- Holds a flameproof lamp upright in two places on a mine vehicle: inside a sheet hood at the front, and free-standing on the roof of the tail.
- Datum: the lamp's axis.
- Lamp: 3.5 kg, 134 across at its widest and 170 long. It is held from behind by two M8 screws at ±45 across, and a cable enters on its axis, 10 mm thick at the front and 8 mm on the tail.
- Front hood: inner sides at ±141, underside of its top 71 above the axis, inside corners with a radius of 8. It is open below, down to 70 under the axis.
- Tail: a flat roof 70 below the axis.
- The vehicle shakes, and is hosed down.
- 60 a year, two per vehicle.

One plate can serve both places if it fills the hood and also stands on the tail's roof. The hood sets the width of 282 mm and the two upper corners, rounded by 8 mm. The roof sets a straight lower edge 70 mm below the axis, which leaves 3 mm under the lamp's widest ring.

The lamp's weight acts about 85 mm in front: 34 N × 0.085 m = 3 N m. On the roof only the bottom weld holds that, so I use 6 mm S355. Over 282 mm it bends at under 2 MPa, which leaves plenty for shaking.

It is laser-cut and flat. Two 9 mm holes take the screws, and a 24 mm hole on the axis passes the cable.

The model, in build123d:

```python
"""Lamp plate."""

import math
from functools import cache
from build123d import *

SHEET, SHEET_BEND = 4, 8  # covers and panels, and their inside radius
CHAIN_WALL_X = 590
CHAIN_WALL_T = 10
CHAIN_OUT = CHAIN_WALL_X + CHAIN_WALL_T
LAMP_HOOD_X = (CHAIN_OUT, 890)
LAMP_HOOD_Z = (380, 525)
LAMP_Z = 450
LAMP_SCREWS = [(-45, 0), (45, 0)]
CLEAR = {4: 4.5, 6: 6.6, 8: 9, 10: 11, 12: 13.5, 14: 15.5, 16: 17.5, 20: 22}
CUT = Mode.SUBTRACT


def sin(degrees):
    return math.sin(math.radians(degrees))


def cos(degrees):
    return math.cos(math.radians(degrees))


def span(ends):
    return ends[1] - ends[0]


def outline(*corners, mode=Mode.ADD):
    """A polygon in the open sketch; a third number rounds that corner."""
    points, turns = [Vector(*c[:2]) for c in corners], []
    for k, (corner, p) in enumerate(zip(corners, points)):
        if len(corner) > 2:
            u, v = (points[k - 1] - p).normalized(), (points[(k + 1) % len(points)] - p).normalized()
            half = u.get_angle(v) / 2
            reach = corner[2] * cos(half) / sin(half)
            turns.append((p + u * reach, p + (u + v).normalized() * corner[2] * (1 / sin(half) - 1), p + v * reach))
        else:
            turns.append((p,))
    edges = []
    for before, turn in zip(turns[-1:] + turns, turns):
        if (before[-1] - turn[0]).length > 1e-6:
            edges.append(Edge.make_line(before[-1], turn[0]))
        if len(turn) > 1:
            edges.append(Edge.make_three_point_arc(*turn))
    add(Face(Wire(edges)), mode=mode)


def disc(d, at=(0, 0), mode=Mode.ADD):
    with Locations(at):
        Circle(d / 2, mode=mode)


def holes(d, points):
    with Locations(*points):
        Circle(d / 2, mode=CUT)


@cache
def make_lamp_plate():
    """About the lamp's axis."""
    half, low, top = span(LAMP_HOOD_X) / 2 - SHEET, LAMP_HOOD_Z[0] - LAMP_Z, LAMP_HOOD_Z[1] - SHEET - LAMP_Z
    with BuildPart() as plate:
        with BuildSketch():
            outline((-half, low), (half, low), (half, top, SHEET_BEND), (-half, top, SHEET_BEND))
            holes(CLEAR[8], LAMP_SCREWS)
            disc(24, mode=CUT)  # cable
        extrude(amount=6)
    return plate.part


result = make_lamp_plate()
```
